Please design the flat member between two pivots of a solder-wire guide. Each pivot is a round pin, 9 mm in diameter, with an M3 thread in its end face; both end faces lie in one plane. When the needle points correctly at the soldering tip, the pins' axes are parallel and 26 mm apart. The operator loosens a screw, swings the member and tightens it again, and friction alone must hold the setting.

The wire pushes back along the needle with up to 10 N. The needle's axis passes 24 mm from the far pivot's axis, and 9 mm from the plane of the end faces. The 380 °C tip is close by, and flux settles on everything. One for each machine, 300 machines a year.

Friction holds the setting, so the link has to offer each pin a full, flat seat. It is a straight strip with round ends, 10 mm wide, which leaves 0.5 mm all round the 9 mm pins. Two 3.4 mm holes, 26 mm apart, take the M3 screws.

The sheet is 304 stainless, 3 mm thick, laser-cut and deburred. It needs no coating, which flux would attack and which would creep under the screws.

In its plane the wire's push gives 10 x 24 = 240 N mm. A screw at 0.5 N m clamps with about 830 N, and at 0.15 friction on a 3 mm mean radius that holds some 370 N mm. Across its plane the push acts 10.5 mm from mid-thickness. At a hole, with 6.6 x 3 mm left, that is about 11 MPa. The thickness therefore serves stiffness under the operator's fingers.

The model, in CadQuery:

```python
"""Guide link."""

import math
import cadquery as cq

CLEAR = {2: 2.4, 3: 3.4, 4: 4.5, 5: 5.5, 6: 6.6, 8: 9, 16: 17.5}
TIP_Z = -143
ROD_OUT = 33
SWIVEL_D = 9
SWIVEL_Z = -91
LINK_T = 3
NEEDLE_ANGLE = 35
NEEDLE_GAP = 4
NEEDLE_GRIP = 42

NEEDLE = math.radians(NEEDLE_ANGLE)
# The two swivels, as (y, z) from the iron
SWIVELS = [
    (-ROD_OUT, SWIVEL_Z),
    (
        -(NEEDLE_GAP + NEEDLE_GRIP) * math.cos(NEEDLE),
        TIP_Z + (NEEDLE_GAP + NEEDLE_GRIP) * math.sin(NEEDLE),
    ),
]
LINK_RUN = math.dist(*SWIVELS)

link = (
    cq.Workplane("XY")
    .center(LINK_RUN / 2, 0)
    .slot2D(LINK_RUN + SWIVEL_D + 1, SWIVEL_D + 1)
    .pushPoints([(-LINK_RUN / 2, 0), (LINK_RUN / 2, 0)])
    .circle(CLEAR[3] / 2)
    .extrude(LINK_T)
)

result = link
```
